The body of an air-driven parallel gripper guides two jaws and houses their pistons. Datum is its centre: x along jaw travel, y to the rear, z up.

- Jaws shut against its ends at x ±87.5 and open 28 mm each.
- Four 14 mm shafts pass through at y ±21, z ±20.5, in an 18 × 22 mm bush at each end.
- Two 32 mm pistons on the x axis start 26.5 mm from centre. Their glands have M36 × 1.5 threads and a shoulder 11 mm in; air can enter at x ±68.
- A module 1 gear of 30 teeth on the y axis meshes with both front shafts. Its cover has an 8 mm pin and is held on the front by two M4 screws at x ±22.5, z 0.
- The mount lies on top at z 38: M6 at x ±19, y ±9.5, 5 mm dowels at x ±19.

M5 air fittings go underneath. Air is 6 bar; each jaw's tilting moment is 37 N m. 20 a year.

All guides and bores must stay parallel, so the body is one block of 6061, milled and anodised. Each end's piston bore and bush seats are bored in one set-up.

The piston bores are blind and leave 52 mm of solid middle, where the mounting screws pass. An 8 mm passage joins the two inner chambers, so one M5 port opens both jaws. Ports at x ±68 close them.

Bush centres are 153 mm apart, so the moment puts 37 / 0.153 = 242 N on each end, or 121 N a bush.

The block is 64 mm deep and 76 mm high. It is tight: 2 mm remains outside the bush seats, about 2.3 mm between seat and gland thread, and only 0.95 mm between the shaft holes and the mounting screws' holes, where the wall holds neither air nor a bush. I accept that for a compact gripper; pressing the bushes needs care.

A 34 mm pocket from the front holds the gear and cuts into both front shaft holes, where the teeth mesh.

CAD program (build123d, mm):

```python
"""Gripper body."""

import math
from collections import namedtuple
from build123d import *

LEAD = 0.5  # lead-in of bored and reamed holes
SLIP = 0.02
GRIPPER_L = 175
GRIPPER_W = 64
GRIPPER_EDGE = 2
SENSOR_GROOVE_Y, SENSOR_GROOVE_W = 26, 3
GRIPPER_SCREWS = [(x, y) for x in (-19, 19) for y in (-9.5, 9.5)]
GRIPPER_DOWELS = [(-19, 0), (19, 0)]
GRIPPER_H, GRIP_BORE, GRIP_WEB, CROSS_D, CLOSE_PORT_X = 76, 32, 26, 8, 68
JAW_SHAFT_D = 14
JAW_SHAFT_Y = 21
JAW_BUSH_D = 18
JAW_BUSH_L = 22
SYNC_MODULE = 1
SYNC_TEETH = 30
SYNC_OFFSET = 5.5
SYNC_BEARING = (8, 22, 7)
SYNC_ROOM_D = 34
SYNC_ROOM = 16
SYNC_BOSS_D = 11
SYNC_BOSS_H = 2
COVER_SCREWS = [(-22.5, 0), (22.5, 0)]
GLAND_D = 36
GLAND_PITCH = 1.5
GLAND_THREAD = 7.5
GLAND_SEAT = 11
SYNC_R = SYNC_MODULE * SYNC_TEETH / 2
JAW_SHAFT_Z = SYNC_R + SYNC_OFFSET
WAYS = {"+X": (1, 0, 0), "-X": (-1, 0, 0), "+Y": (0, 1, 0), "-Y": (0, -1, 0), "+Z": (0, 0, 1), "-Z": (0, 0, -1)}
PITCH = {3: 0.5, 4: 0.7, 5: 0.8, 6: 1, 8: 1.25, 10: 1.5, 12: 1.75}
CLEARANCE = {3: 3.4, 4: 4.5, 5: 5.5, 6: 6.6, 8: 9, 10: 11}
COUNTERBORE = {4: (8, 4.5), 5: (10, 5.5), 6: (11, 7), 8: (14, 9), 10: (18, 10.5)}
POINT = math.tan(math.radians(20))  # a 140 degree drill's point, per mm of radius
Holes = namedtuple("Holes", "kind up at d depth through pitch drilled", defaults=(False, 0, 0))


def on(up, level, spots):
    """Points on the face that looks along up. Spots are (y, z), (x, z) or (x, y)."""
    k = "XYZ".index(up[1])
    return [(*spot[:k], level, *spot[k:]) for spot in spots]


def drilled(up, level, spots, d, depth, through=False):
    return Holes("drill", up, on(up, level, spots), d, depth, through)


def recessed(up, level, spots, d, depth):
    return Holes("flat", up, on(up, level, spots), d, depth)


def tapped(up, level, spots, d, depth, through=False, pitch=None, drill=None):
    pitch = pitch or PITCH[d]
    return Holes("tap", up, on(up, level, spots), d, depth, through, pitch, drill or depth + 2.5 * pitch)


def reamed(up, level, spots, d, depth, through=False):
    return Holes("ream", up, on(up, level, spots), d, depth, through, 0, depth + 1)


def bored(up, level, spots, d, depth, through=False):
    return Holes("bore", up, on(up, level, spots), d, depth, through)


def core(holes):
    """The drill that goes before a tap or a reamer."""
    return round((holes.d - holes.pitch) * 10 + 0.01) / 10 if holes.pitch else round(holes.d * 2) / 2 - 0.2


def hole_section(h):
    r = h.d / 2
    if h.kind == "sink":
        return [(0, 0), (r, 0), (0, -r)]
    wall = [(0, 0), *([(r + LEAD, 0), (r, -LEAD)] if h.kind in ("ream", "bore") else [(r, 0)]), (r, -h.depth)]
    if h.kind == "thread":
        return wall + [(core(h) / 2, -h.depth), (core(h) / 2, -h.drilled), (0, -h.drilled)]
    if h.through or h.kind in ("flat", "bore"):
        return wall + [(0, -h.depth)]
    if h.kind == "drill":
        return wall + [(0, -h.depth - r * POINT)]
    r, run_out = core(h) / 2, min(h.depth + 2.5 * h.pitch, h.drilled - 0.1)
    return wall + [(r, -run_out), (r, -h.drilled), (0, -h.drilled - r * POINT)]


def at(point, way="+Z", spin=0):
    """The place whose z axis points along way, turned about it by spin."""
    return Plane(point, x_dir=(0, 1, 0) if way[1] == "X" else (1, 0, 0), z_dir=WAYS[way]).location * Rot(0, 0, spin)


def section(points):
    """A half section about z, from (radius, z)."""
    with BuildSketch(Plane.XZ) as sketch:
        Polygon(*points, align=None)
    return sketch.sketch


def cut_holes(table):
    for holes in table:
        tool = Solid.revolve(section(hole_section(holes)).face(), 360, Axis.Z)
        with Locations(*[at(point, holes.up) for point in holes.at]):
            add(tool, mode=Mode.SUBTRACT)


def outline(corners, plane=Plane.XY):
    """A sketch from corners (u, v) or (u, v, radius)."""
    with BuildSketch() as sketch:
        Polygon(*[c[:2] for c in corners], align=None)
        for u, v, radius in [c for c in corners if len(c) == 3]:
            fillet(sketch.vertices().sort_by_distance((u, v, 0))[0], radius)
    return plane * sketch.sketch


def octagon(w, h, corner):
    a, b = w / 2, h / 2
    return [(corner - a, -b), (a - corner, -b), (a, corner - b), (a, b - corner), (a - corner, b), (corner - a, b), (-a, b - corner), (-a, corner - b)]


JAW_SHAFTS = [(y, z) for y in (-JAW_SHAFT_Y, JAW_SHAFT_Y) for z in (-JAW_SHAFT_Z, JAW_SHAFT_Z)]
CLOSE_PORTS = [(-CLOSE_PORT_X, 0), (CLOSE_PORT_X, 0)]
SYNC_BOSS_Y = SYNC_ROOM - SYNC_BOSS_H - GRIPPER_W / 2


def gripper_end_holes(up, level):
    return [
        tapped(up, level, [(0, 0)], GLAND_D, GLAND_THREAD + 1, pitch=GLAND_PITCH, drill=GLAND_SEAT)._replace(kind="thread"),
        bored(up, math.copysign(abs(level) - GLAND_SEAT, level), [(0, 0)], GRIP_BORE, abs(level) - GLAND_SEAT - GRIP_WEB),
        drilled(up, math.copysign(GRIP_WEB, level), [(0, 0)], CROSS_D, GRIP_WEB, True),
        bored(up, level, JAW_SHAFTS, JAW_BUSH_D, JAW_BUSH_L),
        drilled(up, level, JAW_SHAFTS, JAW_SHAFT_D + 0.5, abs(level), True),
    ]


GRIPPER_HOLES = [
    *gripper_end_holes("+X", GRIPPER_L / 2),
    *gripper_end_holes("-X", -GRIPPER_L / 2),
    recessed("-Z", -GRIPPER_H / 2, GRIPPER_SCREWS, *COUNTERBORE[6]),
    drilled("-Z", -GRIPPER_H / 2, GRIPPER_SCREWS, CLEARANCE[6], GRIPPER_H / 2, True),
    drilled("+Z", GRIPPER_H / 2, GRIPPER_SCREWS, CLEARANCE[6], GRIPPER_H / 2, True),
    reamed("+Z", GRIPPER_H / 2, GRIPPER_DOWELS, 5 + SLIP, 9),
    tapped("-Z", -GRIPPER_H / 2, [(0, 0)], 5, 6, drill=GRIPPER_H / 2 - 2),
    tapped("-Z", -GRIPPER_H / 2, CLOSE_PORTS, 5, 6),
    drilled("-Z", -GRIPPER_H / 2, CLOSE_PORTS, 2.5, (GRIPPER_H - GRIP_BORE) / 2 + 1),
    bored("-Y", -GRIPPER_W / 2, [(0, 0)], SYNC_ROOM_D, SYNC_ROOM - SYNC_BOSS_H),
    reamed("-Y", SYNC_BOSS_Y, [(0, 0)], SYNC_BEARING[0] + 0.03, 6),
    tapped("-Y", -GRIPPER_W / 2, COVER_SCREWS, 4, 9.5),
]

with BuildPart() as body:
    extrude(outline(octagon(GRIPPER_W, GRIPPER_H, GRIPPER_EDGE), Plane.YZ), GRIPPER_L / 2, both=True)
    with BuildSketch(Plane.YZ):
        with GridLocations(2 * SENSOR_GROOVE_Y, GRIPPER_H - SENSOR_GROOVE_W, 2, 2):
            Rectangle(SENSOR_GROOVE_W, SENSOR_GROOVE_W)
    extrude(amount=GRIPPER_L / 2, both=True, mode=Mode.SUBTRACT)
    with BuildSketch(Plane.XZ.offset(-SYNC_BOSS_Y)):
        Circle(SYNC_ROOM_D / 2)
        Circle(SYNC_BOSS_D / 2, mode=Mode.SUBTRACT)
    extrude(amount=-SYNC_BOSS_H, mode=Mode.SUBTRACT)
    cut_holes(GRIPPER_HOLES)

result = body.part
```
